Two of these blades make one lifting rotor on a small folding quadcopter. The rotor turns anticlockwise seen from above.

- Each blade swings freely on a vertical steel shoulder, 2.6 mm across and 2.65 mm high, whose centre is 5 mm from the rotor's axis. The other blade's shoulder is 10 mm away.
- Spinning throws the blades straight; at rest they fold past 90° either way.
- Tips must stay within 75 mm of the rotor's axis.
- Hover: 0.51 N per rotor at 6,400 rpm from 5.7 mN m. Peak: 0.93 N at 8,700 rpm from 10 mN m.
- Blades strike grass and twigs now and then, and are handled by beginners.
- Weight must repeat closely from blade to blade, to limit vibration.
- 200,000 a year.

At 8,700 rpm a blade of about 1.2 g, centred 34 mm from the axis, pulls 34 N. That load and the thin section call for PA6 with 30 % glass. Injection moulding repeats shape and weight.

The blade runs 63.5 mm from hinge to tip, a 137 mm rotor. It is widest at 18.6 mm, about a third of the way out. Pitch falls from 20° there to 10° at the tip, because outer sections move faster. Thickness falls from 1.3 to 0.9 mm, which keeps mass off the tip. Both edges end in a 0.25 mm land that the plastic can fill.

The hub is 5.4 mm across and 2.4 mm high, so it has 0.25 mm of end play. Its 2.8 mm hole turns freely on the shoulder. The plastic beside the hole has 6.2 mm² and carries the pull at about 5.5 MPa. Two hubs leave 4.6 mm between them, and a blade swings about 131° before it meets the other's hub.

The part in CadQuery (millimetres):

```python
"""Blade A."""

import math
import cadquery as cq

SIDES = (1, -1)
PLAY = 0.2  # by which the hub's hole is wider than the steel shoulder
HUB_D = 5.4
HUB_H = 2.4
SHOULDER_D = 2.6
BLADE = [(1.8, 1.8, -1.8, 0, 2), (4.5, 3.4, -3, 4, 1.9), (8, 5.2, -5.2, 11, 1.6), (13, 7, -8.8, 17, 1.4), (20, 7.7, -10.9, 20, 1.3), (28, 7.7, -10.9, 18, 1.2),
         (38, 6.8, -9.4, 15, 1.1), (48, 5.4, -7, 12, 1), (56, 4.1, -4.7, 10, 0.95), (61, 3.1, -3, 10, 0.9), (63.5, 1.7, -1.4, 10, 0.9)]
BLADE_LAND, BLADE_BEVEL, BLADE_EDGE = 0.25, 0.6, 0.9  # land on both edges, width of their bevels, thickness behind these
BLADE_CAMBER, BLADE_SECTIONS = 0.008, 26


def evenly(rows, count):
    """Rows at even steps of their first number, on curves through the given ones that never overshoot."""
    rates = [[(v - u) / (b[0] - a[0]) for u, v in zip(a, b)] for a, b in zip(rows, rows[1:])]
    slopes = [rates[0], *([2 * p * q / (p + q) if p * q > 0 else 0 for p, q in zip(a, b)] for a, b in zip(rates, rates[1:])), rates[-1]]
    out = []
    for i in range(count):
        at = rows[0][0] + (rows[-1][0] - rows[0][0]) * i / (count - 1)
        k = max(j for j in range(len(rows) - 1) if rows[j][0] <= at + 1e-9)
        h = rows[k + 1][0] - rows[k][0]
        t = (at - rows[k][0]) / h
        out.append([(1 + 2 * t) * (1 - t) ** 2 * a + t * (1 - t) ** 2 * h * p + t * t * (3 - 2 * t) * b + t * t * (t - 1) * h * q for a, b, p, q in zip(rows[k], rows[k + 1], slopes[k], slopes[k + 1])])
    return out


def camber(pitch, t):
    """Height of the blade's middle surface over its hub's middle, t toward the leading edge."""
    return math.tan(math.radians(pitch)) * t - BLADE_CAMBER * pitch / 20 * t * t


def make_blade_a():
    """Turns anticlockwise. It lies along x from its hinge, with its leading edge toward +y."""
    rings = []
    for s, lead, trail, pitch, thick in evenly(BLADE, BLADE_SECTIONS):
        steps, fullness = [0, 0.15, 0.4, 0.65, 0.87, 1], [0, 0.4, 0.88, 1, 0.7, 0]
        spots = [(trail + BLADE_BEVEL + (lead - trail - 2 * BLADE_BEVEL) * f, BLADE_EDGE + (thick - BLADE_EDGE) * full) for f, full in zip(steps, fullness)]
        upper, lower = ([cq.Vector(s, t, camber(pitch, t) + way * high / 2) for t, high in spots] for way in SIDES)
        edges = [[upper[k], *(cq.Vector(s, t, camber(pitch, t) + way * BLADE_LAND / 2) for way in SIDES), lower[k]] for k, t in ((0, trail), (-1, lead))]
        rings.append(cq.Wire.assembleEdges([cq.Edge.makeSpline(face, parameters=steps) for face in (upper, lower)] + [cq.Edge.makeLine(a, b) for edge in edges for a, b in zip(edge, edge[1:])]))
    hub = cq.Workplane("XY").circle(HUB_D / 2).circle((SHOULDER_D + PLAY) / 2).extrude(HUB_H / 2, both=True)
    return hub.union(cq.Workplane(obj=cq.Solid.makeLoft(rings)))


result = make_blade_a()
```
